- Seals the rear cover of a motor's encoder chamber against dust and dripping water.
- Lies between two flat aluminium faces. Round metal lands, 5 mm across, at the eight cover screws hold these 0.8 mm apart and carry the earth current, so nothing may lie under them.
- Screws, from the shaft axis, y up: (±44.3, ±16.8), (±19, 45.3), (±21.6, −37.4).
- Outer edge of the faces: radius 47.35, with side cheeks 96.9 wide and 43.7 high and a top pad 69.9 wide up to y 49.5.
- Chamber opening: radius 44, and 63.4 wide up to y 43; a boss of 4.2 radius round each screw stands into it. The cover's guiding lip keeps 6 mm from each screw's axis.
- The screw holes are not sealed themselves.
- 115 °C in service; 6,000 pieces a year.

The screw holes are open, so the seal has to be one closed band that passes inside all eight of them. It follows the rim of the chamber and bends inward round each screw, with 3 mm of rubber between the land's clearance and the inner edge. Only the outer 1.5 mm of this lie on the screw's boss and seal. The band stays clear of the cover's lip.

Each land stands in a notch 5.4 mm wide that is open to the outer edge. The metal faces meet there, and no thin ring of rubber is left outside the screw.

The sheet is 1 mm thick. In the 0.8 mm gap it is squeezed by 20 %, which leaves some reserve where the cover bows between screws. FKM withstands 115 °C for long periods. A flat outline of constant thickness is cut from sheet with a steel-rule die; the notch corners are rounded by 0.5 mm.

The model, in CadQuery:

```python
"""Cover gasket. One closed band that runs inside all the screws."""

import math
import cadquery as cq

BODY_L = 171.9
FLANGE = 98
STOCK = 0.6  # on the machined faces of the castings
DRAFT = 1
LAND_HOLE = 5.4
FLANGE_T = 10.2
HOUSING_L = 127
JOINT = FLANGE_T + HOUSING_L  # station of the rear bell's face
COVER_T = 3
COVER_GASKET_T, COVER_GAP, COVER_BAND = 1, 0.8, 3  # free, squeezed, and its width inside the lands
COVER_AT = BODY_L - COVER_T
BELL_L = COVER_AT - COVER_GAP - JOINT
BELL_R = 47.9
CHEEK_H = 44.8
CHEEK_R = 3.5
PAD_W = 71
PAD_H = 49.5
CHAMBER_R = 44
CHAMBER_W = 63.4
CHAMBER_H = 43
COVER_SCREW, COVER_TOP_SCREW, COVER_LOW_SCREW = (44.3, 16.8), (19, 45.3), (43.2, 300)  # x and y in the cheeks and under the pad; radius and angle below


def tan(degrees):
    return math.tan(math.radians(degrees))


def polar(radius, degrees):
    return radius * math.cos(math.radians(degrees)), radius * math.sin(math.radians(degrees))


def four(x, y):
    return [(x, y), (-x, y), (-x, -y), (x, -y)]


COVER_SCREWS = four(*COVER_SCREW) + [(side * x, y) for x, y in (COVER_TOP_SCREW, polar(*COVER_LOW_SCREW)) for side in (1, -1)]
COVER_NOTCH_WAYS = (0, 180, 180, 0, 90, 90, COVER_LOW_SCREW[1], 180 - COVER_LOW_SCREW[1])  # from each of these to the nearest edge


def fillet_sharp_corners(sketch, radius):
    """Round the vertices at which an outline changes direction."""
    sketch.reset().clean()
    ends = [(e.positionAt(d), e.tangentAt(d)) for e in sketch.edges().vals() for d in (0, 1)]

    def sharp(vertex):
        corner = cq.Vector(*vertex.toTuple())
        tangents = [t for p, t in ends if (p - corner).Length < 1e-4]
        return tangents[0].cross(tangents[-1]).Length > math.sin(math.radians(1))

    return sketch.reset().vertices().filter(sharp).fillet(radius).reset()


def rounded_rect(width, height, radius):
    return cq.Sketch().rect(width, height).vertices().fillet(radius).reset()


def bell_outline(inset=0.0):
    """The rear bell's body at its root, or so much smaller further up its draft."""
    outline = (
        cq.Sketch()
        .circle(BELL_R - inset)
        .face(rounded_rect(FLANGE - 2 * inset, CHEEK_H - 2 * inset, CHEEK_R - inset))
        .push([(0, PAD_H / 2)])
        .face(rounded_rect(PAD_W - 2 * inset, PAD_H, 1))
    )
    return fillet_sharp_corners(outline, 1 + inset)


def cover_outline():
    return bell_outline(round((BELL_L + STOCK) * tan(DRAFT), 2))


def chamber_outline(boss):
    outline = (
        cq.Sketch()
        .circle(CHAMBER_R)
        .push([(0, CHAMBER_H / 2)])
        .face(rounded_rect(CHAMBER_W, CHAMBER_H, 3))
        .reset()
        .push([(0, CHAMBER_H + FLANGE / 2)])
        .rect(FLANGE, FLANGE, mode="s")
        .reset()
        .push(COVER_SCREWS)
        .circle(boss / 2, mode="s")
    )
    return fillet_sharp_corners(outline, 3)


def trace(sketch):
    """An outline of lines and arcs as one closed wire, each edge starting where the last one ends."""
    edges = sketch.reset().edges().vals()
    start = here = edges[0].startPoint()
    path = cq.Workplane("XY").moveTo(start.x, start.y)
    while edges:
        gaps = [min((e.startPoint() - here).Length, (e.endPoint() - here).Length) for e in edges]
        edge = edges.pop(gaps.index(min(gaps)))
        far = max((edge.startPoint(), edge.endPoint()), key=lambda p: (p - here).Length)
        here = far if edges else start
        if edge.geomType() == "LINE":
            path = path.lineTo(here.x, here.y)
        else:
            middle = edge.positionAt(0.5)
            path = path.threePointArc((middle.x, middle.y), (here.x, here.y))
    return path.close()


GASKET_BOSS_D = LAND_HOLE + 2 * COVER_BAND

band = cover_outline()
for (x, y), way in zip(COVER_SCREWS, COVER_NOTCH_WAYS):
    dx, dy = polar(LAND_HOLE, way)
    band = band.push([(x + dx, y + dy)]).slot(2 * LAND_HOLE, LAND_HOLE, angle=way, mode="s").reset()
band = fillet_sharp_corners(band, 0.5)

chamber = trace(chamber_outline(GASKET_BOSS_D)).extrude(COVER_GASKET_T)
result = trace(band).extrude(COVER_GASKET_T).cut(chamber)
```
